The small drawer of a 1:12 dollhouse bedside table needs a rear wall. It is hidden in use but seen when a collector takes the drawer out.

Datum: the drawer front's rear face, on the centre line, at the underside of the box.
- Two side walls, each 1.5 mm thick, have their outer faces 18.2 mm to either side. They stand from 1.5 to 10.9 mm up and end 27 mm behind the datum.
- The bottom's upper face is at 1.5 mm.
- The drawer runs in a gap 37 mm wide, and the wall must never make it bind, whatever the scatter of sawn lengths (up to 0.3 mm).
- The table's rear legs begin 29 mm behind the datum.
- Load: when the open drawer droops, its upper rear edge bears on the table top with about 0.2 N.
- 5,000 a year, used indoors.

I put the wall across the ends of the side walls. Fitted between them, its sawn length would set the width of the box, and every error would show up as a tight or loose drawer.

It is a plain maple strip, 36.1 x 9.4 x 1.5 mm, sawn to a stop and painted with the finished drawer. The length is 0.3 mm less than the 36.4 mm over the side walls, so a strip cut slightly long still doesn't stand out and rub. It covers 1.35 mm of each 1.5 mm wall end, which is enough for the glue joint.

The wall stands on the bottom and finishes level with the side walls, so the drooping drawer bears on a straight edge. Its 1.5 mm thickness ends the box 28.5 mm behind the front, 0.5 mm short of the rear legs.

The part in CadQuery (millimetres):

```python
"""Drawer back. The origin is the middle of its underside, 27.75 mm behind the brief's datum and 1.5 mm above it."""

import cadquery as cq

WIDTH = 50
HEIGHT = 63.5
TOP_T = 3.5
SIDE_OVERHANG = 1
LEG = 5.5
LEG_H = HEIGHT - TOP_T
LEG_X = WIDTH / 2 - SIDE_OVERHANG - LEG / 2
SPAN_X = 2 * LEG_X - LEG
SAWN = 0.3  # room for the scatter of a sawn length
FLOOR_Z, THIN = 48.5, 1.5  # face that the drawer slides on; stock of floor and box
PLAY = 0.6  # of the bare box in its opening; paint takes 0.2 of it
BOX_W = SPAN_X - PLAY
BOX_H = LEG_H - FLOOR_Z - PLAY
INSIDE_H = BOX_H - THIN
LAP_W = BOX_W - SAWN  # bottom and back lap the sides' edges, so only the front sets the box's width
x = LAP_W
y = THIN
z = INSIDE_H

result = cq.Workplane("XY").box(x, y, z, centered=(True, True, False))
```
